- The top of a UHV valve's welded case needs a flange on which a removable bonnet seals. The whole mechanism lifts out through it.
- Datum: the centre of the case's top edge. The 304L case is 140 × 27 mm outside and 132 × 21 mm inside.
- The bonnet is 180 × 60 mm, and its joint face lies 12 mm above the datum plane.
- Fourteen M8 studs hang from the bonnet: at x = 0, ±24 and ±48 with y = ±22, and at x = ±81 with y = ±14. Nuts go on from below.
- Two 5 mm dowels at x = ±81, y = 0 stand 5 mm above the joint face.
- A flat copper gasket, 2 mm thick and 146.1 × 33.5 mm outside, is to be bitten 0.2 mm deep from each side along a 138.8 × 26.2 mm line. The plates then touch.
- Bake 200 °C; helium tight.
- Quantity: 300 a year.

Milled from 304L plate, the flange matches the case for welding and the bonnet in outline, 180 × 60 × 12 mm.

Its mouth is 134 × 21.4 mm, slightly larger than the room below, so no straight edge overhangs to catch the mechanism as it lifts out. Only its 3.5 mm corner radii cover the room's square corners, by 0.6 mm. The mechanism's chamfered wheels end at x = ±63.6 and pass clear of them.

Around the mouth lies a recess 1.3 mm deep with a ridge 0.5 mm high. The crest is therefore 0.8 mm below the joint face. With the same on the bonnet, 1.6 mm is left for a 2 mm gasket: 0.2 mm of bite on each side. Once the plates touch, more torque cannot deepen it. The crest is only 0.2 mm wide with 45° flanks, which concentrates the load on the copper.

Stud holes are 8.5 mm and lie outside the recess, so they need no seal. The dowels are pressed into 5 mm holes and keep the two ridges opposite each other.

Welding distorts the plate, so it is welded in 1 mm thicker, and joint face, recess, ridge and dowel holes are finished afterwards in one clamping. Milling the face alone would leave the ridge warped and its crest less than 0.8 mm down: each 0.1 mm taken off would add 0.05 mm of bite on each side.

CAD program (FreeCAD, mm):

```python
"""Body flange."""

import FreeCAD as App
import Part
from FreeCAD import Vector

ROOM = 21
LID_W, LID_D, LID_T, LID_R, LID_SEAM = 180, 60, 12, 9, 0.4
BOLTS = [(24 * i, y) for y in (-22, 22) for i in range(-2, 3)] + [(x, y) for x in (-81, 81) for y in (-14, 14)]
DOWELS = [(-81, 0), (81, 0)]
DOWEL_D = 5
MOUTH_W, MOUTH_D, MOUTH_R = 134, ROOM + 0.4, 3.5
RIDGE_OUT = 2.4
RIDGE_W = 1.2
RIDGE_H = 0.5
RECESS_OUT = 6.2
RECESS_H = 1.3


def discs(d, z0, z1, at):
    return [Part.makeCylinder(d / 2, z1 - z0, Vector(x, y, z0)) for x, y in at]


def rounded_block(w, d, r, z0, z1):
    block = Part.makeBox(w, d, z1 - z0, Vector(-w / 2, -d / 2, z0))
    middle = (z0 + z1) / 2
    return block.makeFillet(r, [e for e in block.Edges if abs(e.CenterOfMass.z - middle) < 1e-4])


def chamfer_rim(block, size, z):
    return block.makeChamfer(size, [e for e in block.Edges if abs(e.CenterOfMass.z - z) < 1e-4])


def mouth(out, z0, z1):
    return rounded_block(MOUTH_W + 2 * out, MOUTH_D + 2 * out, MOUTH_R + out, z0, z1)


def ridge():
    """The ridge that bites the copper gasket, standing on z = 0."""
    # the foot reaches below z = 0, into the plate
    bite = chamfer_rim(mouth(RIDGE_OUT + RIDGE_W / 2, -RIDGE_H, RIDGE_H), RIDGE_H, RIDGE_H)
    hollow = chamfer_rim(mouth(RIDGE_OUT - RIDGE_W / 2 + RIDGE_H, 0, 2 * RIDGE_H), RIDGE_H, 0)
    return bite.cut(hollow)


def joint_plate():
    """What body flange and bonnet share; the joint face is z = 0."""
    plate = chamfer_rim(rounded_block(LID_W, LID_D, LID_R, -LID_T, 0), LID_SEAM, 0)
    plate = plate.cut(mouth(RECESS_OUT, -RECESS_H, 0))
    return plate.fuse(ridge().translated(Vector(0, 0, -RECESS_H))).removeSplitter()


flange = joint_plate().cut(mouth(0, -LID_T, 0))
for hole in discs(8.5, -LID_T, 0, BOLTS) + discs(DOWEL_D, -LID_T, 0, DOWELS):
    flange = flange.cut(hole)

result = flange.removeSplitter()
Part.show(result)
```
